Carries the rotor of a 200 W servo motor and drives the machine. Positions run rearward from the mounting face.

- Output: 14 h6, tip at -30 mm; key 5 x 5 x 16, starting 5 mm from the tip; M5 thread in the end.
- Seal lip for a 15 mm shaft, at 4 to 7 mm.
- Front bearing 15 x 32 x 9, from 8.4 to 17.4 mm. It takes thrust both ways.
- Rotor core and end rings, bore 15.95 mm, from 23.5 to 52.5 mm, pushed on from the rear.
- Rear bearing 12 x 28 x 8, from 57.9 to 65.9 mm.
- Encoder hub, bore 8 mm, from 68.5 mm; it is clamped over a shim to the shaft's end at 74.5 mm by a central M3 screw.
- Loads: 1.92 N m peak, 180 N radial at -15 mm, 90 N axial either way, 6000 rpm.
- 30,000 a year.

Everything behind the front bearing fits from the rear, so diameters fall both ways from one collar of 19 mm. The front bearing seats on its front face, the core's front end ring on its back. A 14.3 mm groove ahead of the bearing takes a standard circlip for inward thrust.

With its notch, that groove is the worst section: 180 N x 23.4 mm / 287 mm³ = 15 MPa before the notch effect. C45 needs no hardening for that. The seal does need it: at 6000 rpm its lip rubs at 3.14 x 0.015 m x 100/s = 4.7 m/s, and would wear a groove in a soft shaft. The track from 4 to 7 mm is therefore induction-hardened to 55 HRC before it is ground. The key sees 1.92 / 0.007 = 274 N.

The core must pass 1.92 N m, or 240 N at its bore. Its seat is knurled to 16 mm and bites with 0.05 mm of interference, which spares a second keyway.

The shaft is turned from both ends and the keyway milled 3 mm deep. The countersunk mouths of the M5 and M3 holes serve as centres, so both journals, the output and the encoder stub are ground true to one axis. Both mouths are 60° cones, 6 and 3.8 mm wide at the face, to suit a grinder's usual centres. In 90° countersinks these would bear only on the inner edges, at the threads. Journals are 0.01 mm over nominal for a light press.

The model, in FreeCAD:

```python
"""Shaft. The seat of the rotor core is knurled. The seal's track, from z = 4 to 7, is induction-hardened to 55 HRC."""

import FreeCAD as App
import Part
from FreeCAD import Vector

HOUSING_END = 67.5
M3 = (3, 0.5, 2.5, 3.4)
M5 = (5, 0.8, 4.2, 5.5)
FRONT_BEARING, REAR_BEARING = (15, 32, 9), (12, 28, 8)  # 6002 and 6001
JOURNAL_GRIP = 0.01
CIRCLIP_AT = 2
CIRCLIP_T = 1.2
RETAINER_AT = CIRCLIP_AT + CIRCLIP_T
RETAINER_H = 5.2
FRONT_BEARING_AT = RETAINER_AT + RETAINER_H
FRONT_BEARING_END = FRONT_BEARING_AT + FRONT_BEARING[2]
WAVE_H = 1.4
SHIM_T = 0.2  # keeps the wave washer from fretting the aluminium
WAVE_AT = HOUSING_END - SHIM_T - WAVE_H
REAR_BEARING_AT = WAVE_AT - REAR_BEARING[2]
SHAFT_CLIP_GROOVE = 14.3
SHAFT_CLIP_SLOT = 1.1
SHEET = 0.5
SHEETS = 48
STACK = SHEET * SHEETS
STACK_AT = 26
STACK_END = STACK_AT + STACK
CORE_SEAT = 16
BALANCE_T = 2.5
SHAFT_D, SHAFT_L, SHAFT_STEP = 14, 30, 3.5
END_CENTRE = 3  # radius of the countersink at the tip
END_THREAD, STUB_CENTRE = 15, 1.9
CENTRE_SLOPE = 3**0.5  # depth over radius of a 60 degree cone, to suit the grinder's centres
KEY_W, KEY_L, KEY_FROM_TIP, KEYWAY_DEPTH = 5, 16, 5, 3
KEYWAY_W = KEY_W - 0.03  # P9
KEY_AT = -SHAFT_L + KEY_FROM_TIP + KEY_L / 2
COLLAR_D, NECK_D = 19, 15
STUB_D, STUB_PLAY, STUB_END, STUB_THREAD = 8, 0.01, 74.5, 9.5


def turned(corners):
    """Revolves a section of (radius, z) corners about z."""
    points = [Vector(r, 0, z) for r, z in corners]
    face = Part.Face(Part.makePolygon(points + points[:1]))
    return face.revolve(Vector(0, 0, 0), Vector(0, 0, 1), 360)


def bored(shape, diameter, z0, z1):
    """Cuts a round hole from z0 to z1."""
    return shape.cut(Part.makeCylinder(diameter / 2, abs(z1 - z0), Vector(0, 0, min(z0, z1))))


def drilled_depth(screw, depth):
    return depth + 2 * screw[1]


def tapped(shape, screw, depth, z, way):
    """A blind tapped hole from the face at z, running along z (way 1) or against it (-1), with its tap drill."""
    shape = bored(shape, screw[0], z, z + way * depth)
    return bored(shape, screw[2], z, z + way * drilled_depth(screw, depth))


def shaft_steps():
    """Diameter of each step of the shaft, and where it ends."""
    return [(SHAFT_D, -SHAFT_STEP), (FRONT_BEARING[0] + JOURNAL_GRIP, FRONT_BEARING_END),
            (COLLAR_D, STACK_AT - BALANCE_T), (CORE_SEAT, STACK_END + BALANCE_T + 1),
            (NECK_D, REAR_BEARING_AT), (REAR_BEARING[0] + JOURNAL_GRIP, HOUSING_END - 1), (STUB_D - STUB_PLAY, STUB_END)]


def shaft_profile():
    """The shaft's outline as (radius, z), from the tip to the rear, with a chamfer at each outer corner."""
    steps, start, corners = shaft_steps(), -SHAFT_L, []
    for k, (diameter, end) in enumerate(steps):
        r = diameter / 2
        ahead, behind = (r - steps[n][0] / 2 if 0 <= n < len(steps) else r for n in (k - 1, k + 1))
        edge = 0.7 if k == 0 else 0.3
        corners += [(r, start)] if ahead < 0 else [(r, start + 0.5)] if ahead < 0.6 else [(r - edge, start), (r, start + edge)]
        corners += [(r, end)] if behind < 0 else [(r, end - 0.5)] if behind < 0.6 else [(r, end - edge), (r - edge, end)]
        start = end
    return corners


def keyway():
    """The round-ended slot for the key, from its floor to clear of the shaft."""
    x, r = SHAFT_D / 2 - KEYWAY_DEPTH, KEYWAY_W / 2
    low, high = KEY_AT - KEY_L / 2 + r, KEY_AT + KEY_L / 2 - r
    a, b, c, d = Vector(x, -r, low), Vector(x, -r, high), Vector(x, r, high), Vector(x, r, low)
    wire = Part.Wire([
        Part.LineSegment(a, b).toShape(),
        Part.Arc(b, Vector(x, 0, high + r), c).toShape(),
        Part.LineSegment(c, d).toShape(),
        Part.Arc(d, Vector(x, 0, low - r), a).toShape(),
    ])
    return Part.Face(wire).extrude(Vector(KEYWAY_DEPTH + 1, 0, 0))


shaft = turned([(0, -SHAFT_L), *shaft_profile(), (0, STUB_END)])
clip = FRONT_BEARING_AT - SHAFT_CLIP_SLOT
shaft = shaft.cut(turned([(SHAFT_CLIP_GROOVE / 2, clip), (COLLAR_D, clip),
                          (COLLAR_D, FRONT_BEARING_AT), (SHAFT_CLIP_GROOVE / 2, FRONT_BEARING_AT)]))
shaft = shaft.cut(keyway())
shaft = tapped(shaft, M5, END_THREAD, -SHAFT_L, 1)
shaft = tapped(shaft, M3, STUB_THREAD, STUB_END, -1)
shaft = shaft.cut(turned([(0, -SHAFT_L), (END_CENTRE, -SHAFT_L), (0, END_CENTRE * CENTRE_SLOPE - SHAFT_L)]))  # the mouths of both holes are centres
shaft = shaft.cut(turned([(0, STUB_END), (STUB_CENTRE, STUB_END), (0, STUB_END - STUB_CENTRE * CENTRE_SLOPE)]))

result = shaft
Part.show(result)
```
